A robot's side wall is open round its drive wheel, and this cover closes the gap. Datum: wheel centre line and floor, mm.
- The wall leans inward by 2.5° and lies 333.5 from the robot's middle at height 75, where it begins. Its opening is 220 long up to a height of 189, and 112 long from there to 202.
- Below the wall the side is open between the skirts of the robot's two ends, which start 282 before and behind. The cover fills that gap too.
- Tyre: 180 in diameter, outer face 333.5 from the middle, top up to 188 high. It needs 3 of air.
- A fixed steel guard arches over the tyre. Its outer edge is 335 from the middle, its top 199 high, and the cover must not touch it at rest.
- Fixing points in the wall: M5 threads 192 before and behind, at heights of 92 and 152. Screw heads must not stand out.
- The lower edge is 25 above the floor, and the wheel must be free below.
- It may stand out by 15 at most.
- 5 to 40 °C; feet and trolleys brush against it.
- 500 a year.

Since the wall leans in and the tyre doesn't, the tyre stands 4.9 proud of the wall at its highest. A hollow 8 deep leaves the 3 of air. The guard stands 6.9 proud at its top and so has 1.1: a cover pressed in there lands on the guard before the tyre. With a 2 mm wall the cover stands out by 10.

I form it from ABS sheet and trim it on a router. At 500 a year a forming tool pays where an injection mould of this size doesn't, and ABS takes knocks. The sides have 5° of draft and the face a rounded edge, so it leaves the tool and trolleys slide off.

It is 560 long, to fill the gap between the skirts with 2 of air at each end, and its top is 207 high, to reach past the opening. The top corners are rounded to 160. The bottom is open. Four dimples reach down to the wall and sink the M5 heads below the face. The rim is trimmed 0.3 short, so only the dimples bear. Holes of 6.5 let the plastic grow with heat.

The model, in build123d:

```python
"""Side cover."""

import math
from build123d import *

SIDES = (-1, 1)
FLOOR_GAP = 25
LEAN = 2.5  # of the shell's walls and the side covers
SLOPE = math.tan(math.radians(LEAN))
TRIM_WALL = 2
SEAM = 0.3
FENDER_LENGTH, FENDER_TOP, FENDER_ARCH, FENDER_DEPTH, FENDER_EDGE = 560, 207, 160, 10, 5
FENDER_SCREW_Y, FENDER_SCREW_Z = 192, (92, 152)


def both_sides(points):
    return [(s * x, y) for x, y in points for s in SIDES]


def rounded_polygon(points):
    """A face through corners (x, y) or (x, y, radius)."""
    edges, ends = [], []
    for before, here, after in zip(points[-1:] + points[:-1], points, points[1:] + points[:1]):
        p = Vector(here[:2])
        if len(here) < 3 or not here[2]:
            ends.append((p, p))
            continue
        a, b = (Vector(before[:2]) - p).normalized(), (Vector(after[:2]) - p).normalized()
        half = math.radians(a.get_angle(b)) / 2
        reach = here[2] / math.tan(half)
        ends.append((p + a * reach, p + b * reach))
        edges.append(Edge.make_three_point_arc(ends[-1][0], p + (a + b).normalized() * here[2] * (1 / math.sin(half) - 1), ends[-1][1]))
    edges += [Edge.make_line(a[1], b[0]) for a, b in zip(ends, ends[1:] + ends[:1]) if (a[1] - b[0]).length > 1e-6]
    face = Face(Wire(edges))
    return face if face.normal_at().Z > 0 else -face


def mirrored(half):
    """A whole outline from its half on +x."""
    return half + [(-p[0], *p[1:]) for p in reversed(half) if p[0]]


def turned(profile):
    """A round solid about z from its half section, as (diameter, z)."""
    with BuildPart() as part:
        with BuildSketch(Plane.XZ):
            Polygon(*[(d / 2, z) for d, z in profile], align=None)
        revolve(axis=Axis.Z)
    return part.part


SHELL_HOLE = 6.5  # M5 with room for the plastic to grow


def dimple(top, depth, floor, slope, wall=0.0):
    """A cone pressed into a cover for a screw's head; with a wall, its underside."""
    d, flare = floor + 2 * wall * math.tan(math.radians(slope / 2)), 2 / math.tan(math.radians(slope))
    return turned([(0, top - depth - wall), (d, top - depth - wall), (d + flare * (depth + wall + 1), top + 1), (0, top + 1)])


FENDER_HOLES = both_sides([(FENDER_SCREW_Y, round((z - FLOOR_GAP) * math.hypot(1, SLOPE), 1)) for z in FENDER_SCREW_Z])


def fender_outline(grow):
    half = FENDER_LENGTH / 2 + grow
    return rounded_polygon(mirrored([(half, -20 - grow, 12), (half, FENDER_TOP - FLOOR_GAP + grow, FENDER_ARCH + grow)]))


def fender_body(wall=0.0, below=0.0):
    """Lying on its rim, with its open lower edge along x."""
    with BuildPart() as body:
        with BuildSketch(Plane.XY.offset(-below)):
            add(fender_outline(below * math.tan(math.radians(5)) - wall))
        extrude(amount=FENDER_DEPTH - wall + below, taper=5)
        fillet(body.edges().group_by(Axis.Z)[-1], FENDER_EDGE - wall)
        with Locations(FENDER_HOLES):
            add(dimple(FENDER_DEPTH, FENDER_DEPTH - TRIM_WALL, 14, 45, wall), mode=Mode.SUBTRACT)
    return body.part


with BuildPart() as cover:
    add(fender_body())
    add(fender_body(TRIM_WALL, 5), mode=Mode.SUBTRACT)
    split(bisect_by=Plane.XZ, keep=Keep.BOTTOM)
    with BuildSketch():  # only the dimples bear on the shell
        add(fender_outline(1))
        add(fender_outline(-2 * TRIM_WALL), mode=Mode.SUBTRACT)
    extrude(amount=SEAM, dir=(0, 0, 1), mode=Mode.SUBTRACT)
    with Locations([(x, y, FENDER_DEPTH) for x, y in FENDER_HOLES]):
        Hole(SHELL_HOLE / 2)

result = cover.part
```
